The post holds an adjustable contact screw and feeds it with up to 3 A. Datum is the point where the post's horizontal axis crosses the contact screw's axis, at right angles.

The post's foot stands on a solder tag 10 mm from the datum. An M4 screw comes through the tag and reaches 5.8 mm into the foot. The contact screw is M4 × 0.7, must turn for adjustment, and has to be locked by an M4 × 5 set screw with a nylon tip, reached from the post's free end.

A moving spring meets the contact screw 7.2 mm below the datum. It needs at least 2 mm of free space under the post. The contact pushes up with about 5 N at its peak, 100 times a second. We make 400 machines a year, one post in each.

Brass C360 conducts well, threads cleanly and needs no coat, so the post is turned from 8 mm rod. That diameter leaves 3.2 mm between post and spring, and 2 mm of wall on each side of the cross thread.

One M4 thread runs right through the length. The fixing screw uses the foot end and stops 2.2 mm short of the contact screw; the set screw enters from the other end and presses its nylon tip on the contact screw's thread. The post ends 7 mm past the datum, where the 5 mm set screw is flush, so the whole length is 17 mm.

The cross hole is tapped M4 too. The lengthwise thread interrupts it, leaving about 2 mm of thread above and below, nearly three pitches each. That is ample for 5 N. Both ends have 0.3 mm chamfers.

CAD program (CadQuery, mm):

```python
"""Binding post, drawn standing on its foot. The origin is the datum; Z runs along the post to its free end, and the contact screw's axis is Y."""

import cadquery as cq

M4 = 4
EDGE = 0.3
FRAME_W = 12
SPACER_L = 5.5
PLATE_IN = -FRAME_W / 2 - SPACER_L
BUSH_T = 1.2
TAG_T = 0.3
POST_D, LOCK_L = 8, 5
POST_FOOT, POST_END = PLATE_IN + BUSH_T + TAG_T, M4 / 2 + LOCK_L

# tapped through for the post screw and the lock screw, and across for the contact screw
post = (
    cq.Workplane("XY", origin=(0, 0, POST_FOOT))
    .circle(POST_D / 2)
    .extrude(POST_END - POST_FOOT)
    .faces("<Z or >Z")
    .edges()
    .chamfer(EDGE)
    .faces(">Z")
    .workplane()
    .hole(M4)
    .cut(cq.Workplane("XZ").circle(M4 / 2).extrude(POST_D, both=True))
)

result = post
```
